- Closes the mouth side of an O-ring's groove in a coupling socket, so that the O-ring can be renewed through the mouth.
- Datum: the mouth-side wall of this ring's own groove. The groove is 26.3 in diameter and 2 long, in a 24.8 bore.
- The O-ring, 20 x 2.5, lies directly behind, from 2 to 5.2.
- A plug nose of 20.6 diameter slides through from the mouth side at every connection.
- Load: 0.3 MPa on the O-ring between nose and bore, 45 N toward the mouth.
- It must go in and come out through the 24.8 bore unharmed.
- Drips of acid, 5 to 50 °C, no metal.
- 5,000 a year.

The ring has to be larger than the bore it passes through, yet survive removal. I make it of PTFE, which flexes and resists the acids, and slit it.

Squeezing it small enough would need a gap of π × (26.2 − 24.8) = 4.4 mm, too much to leave open behind an O-ring. Instead the slit is only 1 mm, and the ring is wound in one end first, like a key ring, and picked out the same way.

At 26.2 outside it catches 0.7 mm behind the bore's edge. The 45 N spread over that ledge is about 0.8 MPa. The 21 mm bore clears the nose by 0.2 all round, which leaves the O-ring little to creep into. Thickness is 1.9 in the 2 mm groove, and a chamfer on the mouth side leads the nose in.

It is turned from sintered tube in one chucking, then slit on the mill.

CAD program (CadQuery, mm):

```python
"""Backup ring. Closes the main O-ring's groove. It is slit, and is wound into its own groove and picked out again like a key ring."""

import cadquery as cq

EDGE = 0.3  # broken edges
BACKUP_D, BACKUP_BORE, BACKUP_L, BACKUP_SLIT = 26.2, 21, 1.9, 1


def half_section(*points):
    """Half of a round piece's section, from (diameter, z) points."""
    return cq.Workplane("XZ").polyline([(d / 2, z) for d, z in points]).close()


ring = half_section(
    (BACKUP_BORE + 2 * EDGE, 0),
    (BACKUP_D, 0),
    (BACKUP_D, BACKUP_L),
    (BACKUP_BORE, BACKUP_L),
    (BACKUP_BORE, 2 * EDGE),
).revolve(360, (0, 0, 0), (0, 1, 0))

slit = cq.Workplane("XY").center(BACKUP_D / 2, 0).box(BACKUP_D / 2, BACKUP_SLIT, 3 * BACKUP_L)

result = ring.cut(slit)
```
